Please design the plate that closes the underside of our ceiling-attaching quadrotor's hub. All positions are from its centre.

- Four upright arm blades, 2.5 mm thick, stand on the diagonals. Each has a foot tab 1.5 mm deep that runs from 12 to 36 mm out, and is bonded in.
- In the same plane, a flange under each arm starts at 42 mm.
- Four M3 studs pass through at 20 mm, on the axes between the arms.
- The column above is 65 mm square.

A matching plate, its middle plane 16.5 mm higher, takes the arms' upper tabs. A hard landing bends each arm root with 13.5 N m, which the two plates carry as a couple. Up to 600 g of payload also hangs here. Use is indoors and dry, and mass matters. We need 10 a year.

The landing moment decides the material. As a couple it puts 13,500 / 16.5 = 820 N along each tab. Bonded on both sides, a tab offers 2 × 24 × 1.5 = 72 mm², so the epoxy sees about 11 MPa. The plate must stay stiff around those joints, so I use 7075-T6, about eight times as stiff as phenolic laminate.

It is 1.5 mm thick, so the tabs end flush. Routing from sheet suits a flat part at ten a year, and black anodising protects it. Epoxy holds poorly on the sealed black film, so the slots' long walls and the tabs' faces must be abraded to bare metal and degreased just before bonding.

The slots are 2.7 mm wide, which leaves 0.2 mm for sheet scatter and glue. Their round ends lie beyond the tabs, so the cutter's radius never meets a square corner.

The outline is the column's 65 mm square with its corners cut at 41.5 mm from the centre, 0.5 mm short of the flanges. The studs get 3.2 mm holes, and a 12 mm hole opens the middle.

The model, in build123d:

```python
"""Base plate."""

from build123d import *

THIN, THICK = 1.5, 2.5
SLOT_PLAY = 0.2  # room for the sheet's scatter and the epoxy in a slot
M3_CLEAR = 3.2
COLUMN = 65
ARMS = (45, 135, 225, 315)
SPAR_ROOT = 8
ROOT_TAB = (12, 36)
BASE_CORNER = 41.5
STACK_R = 20
STACK = [(STACK_R, 0), (0, STACK_R), (-STACK_R, 0), (0, -STACK_R)]


def root_cuts():
    """Slots for the spars' root tabs, the stack's holes and a hole in the middle."""
    with BuildSketch() as cuts:
        with PolarLocations(sum(ROOT_TAB) / 2, 4, ARMS[0]):
            SlotCenterToCenter(ROOT_TAB[1] - ROOT_TAB[0], THICK + SLOT_PLAY)
        with Locations(*STACK):
            Circle(M3_CLEAR / 2)
        Circle(SPAR_ROOT - 2)
    return cuts.sketch


cuts = root_cuts()
with BuildPart() as base:
    with BuildSketch():
        Rectangle(COLUMN, COLUMN)
        Rectangle(2 * BASE_CORNER, 2 * BASE_CORNER, rotation=45, mode=Mode.INTERSECT)
        add(cuts, mode=Mode.SUBTRACT)
    extrude(amount=THIN)

result = base.part
```
